Design the toothed wheel for a toy robot's rubber track. Three are used in each robot, 90,000 a year: two drive the tracks, and one is turned by its track and drives a shaft.

The track's links are 6.39 mm long, 16 to a turn, and its inner face runs at a radius of 16 mm. Each link has a window 3 mm long and 3.2 wide on the track's centreline. Two rows of lugs inside slope apart from 4.4 mm at the band to 10.1 mm at a radius of 14.7. The treads reach 19.5 mm.

The steel shaft is a hexagon 3 mm across flats. Its last 5 mm are round, 2.6 across and knurled, and end 2.5 mm outside the track's centreline. The next piece inward starts 10.6 mm inside that line.

A held track gives 0.215 N m, or 13 N at the teeth. A child pushes the wheel on.

Torque and grip are separate jobs here. A hexagon socket, 3.2 mm across flats and 8 mm deep, takes the 0.215 N m with an easy fit. Beyond it a bore of 2.56 mm grips the knurled tip, which only has to keep the wheel on.

The 16 teeth are 2.4 mm wide and taper from 2.2 to 1.2 mm in length, so they enter the windows freely. They end at a radius of 17.9, below the treads, and never touch the floor.

The rim is 9.5 mm wide. It is flat for 3 mm in the middle and falls to a radius of 14.5 at the edges, which fits between the track's lugs and centres the band.

I mould it in ABS, parted through a 1.5 mm web, so that rim and hub draw to both sides without slides. Six ringed holes open the web but don't lighten it: each hole takes out 12 mm³, and its ring adds 20. The hub starts 10.5 mm inside the centreline, just clear of its neighbour.

The model, in CadQuery:

```python
"""Sprocket."""

from math import radians, tan
import cadquery as cq

DRAFT = 1
FINE_DRAFT = 0.6  # on faces that seat or guide
WALL = 1.5
LEAD_IN = 0.3
PLAY = 0.2  # between moulded pieces that move
GRIP = 0.04  # interference of a push fit, which only locates: a knurl, ring or neighbour holds the piece
HEX = 3  # hexagon shafts, across flats
BORE = 3.65
WHEEL_R, RIM_R, RIM_W, RIM_FLAT, RIM_T = 16, 14.5, 9.5, 3, 1.2
WHEEL_HUB, HUB_IN = 6.3, 10.5
WEB_HOLE, WEB_RING, WEB_HOLE_R, WEB_HOLES = 3.2, 5.2, 8.5, 6
SPROCKET_OUT = 12
SOCKET = 13
TIP_D, KNURL_L = 2.6, 5  # knurled ends of the shafts
SPROCKET_TEETH, TOOTH_R, TOOTH_W, TOOTH_ROOT, TOOTH_TIP = 16, 17.9, 2.4, 2.2, 1.2


def lathe(profile):
    """Revolves an outline of (radius, z) about an upright axis."""
    return cq.Workplane("XZ").polyline(profile).close().revolve(360, (0, 0), (0, 1))


def hexagon_prism(flats, start, length, angle):
    """Flats face +y and -y."""
    return (
        cq.Workplane("XY", origin=(0, 0, start))
        .polygon(6, flats, circumscribed=True)
        .extrude(length, taper=angle)
        .rotate((0, 0, 0), (0, 0, 1), 30)
    )


def wheel_body(hub_in, hub_out):
    """Crowned rim, web with ringed holes, and hub."""
    half = [(WHEEL_R, RIM_FLAT / 2), (RIM_R, RIM_W / 2), (RIM_R - 0.9, RIM_W / 2), (RIM_R - RIM_T, WALL / 2), (1, WALL / 2)]
    lean = tan(radians(FINE_DRAFT))
    hub = lathe([
        (0, -hub_in),
        (WHEEL_HUB / 2 - hub_in * lean, -hub_in),
        (WHEEL_HUB / 2, 0),
        (WHEEL_HUB / 2 - hub_out * lean, hub_out),
        (0, hub_out),
    ]).faces(">Z").edges().chamfer(LEAD_IN)
    rings = cq.Workplane("XY").polarArray(WEB_HOLE_R, 0, 360, WEB_HOLES).circle(WEB_RING / 2).extrude(RIM_FLAT / 2, both=True)
    holes = cq.Workplane("XY").polarArray(WEB_HOLE_R, 0, 360, WEB_HOLES).circle(WEB_HOLE / 2).extrude(RIM_FLAT / 2, both=True)
    return lathe([*half, *[(r, -z) for r, z in reversed(half)]]).union(hub).union(rings).cut(holes)


tooth = (
    cq.Workplane("XY")
    .polyline([(WHEEL_R - 0.5, -TOOTH_ROOT / 2), (WHEEL_R + 0.5, -TOOTH_ROOT / 2), (TOOTH_R, -TOOTH_TIP / 2), (TOOTH_R, TOOTH_TIP / 2), (WHEEL_R + 0.5, TOOTH_ROOT / 2), (WHEEL_R - 0.5, TOOTH_ROOT / 2)])
    .close()
    .extrude(TOOTH_W / 2, both=True)
)
sprocket = wheel_body(HUB_IN, SPROCKET_OUT)
for k in range(SPROCKET_TEETH):
    sprocket = sprocket.union(tooth.rotate((0, 0, 0), (0, 0, 1), k * 360 / SPROCKET_TEETH))

socket = hexagon_prism(HEX + PLAY, -HUB_IN, SOCKET - KNURL_L, FINE_DRAFT)
tip_r = (TIP_D - GRIP) / 2
bore_end = SOCKET - HUB_IN + LEAD_IN
bore = lathe([
    (0, -HUB_IN),
    (tip_r, -HUB_IN),
    (tip_r, bore_end),
    (BORE / 2 - (SPROCKET_OUT - bore_end) * tan(radians(DRAFT)), bore_end),
    (BORE / 2, SPROCKET_OUT),
    (0, SPROCKET_OUT),
])
mouth = lathe([(0, -HUB_IN), (2, -HUB_IN), (1.2, 0.8 - HUB_IN), (0, 0.8 - HUB_IN)])

result = sprocket.cut(socket).cut(bore).cut(mouth)
```
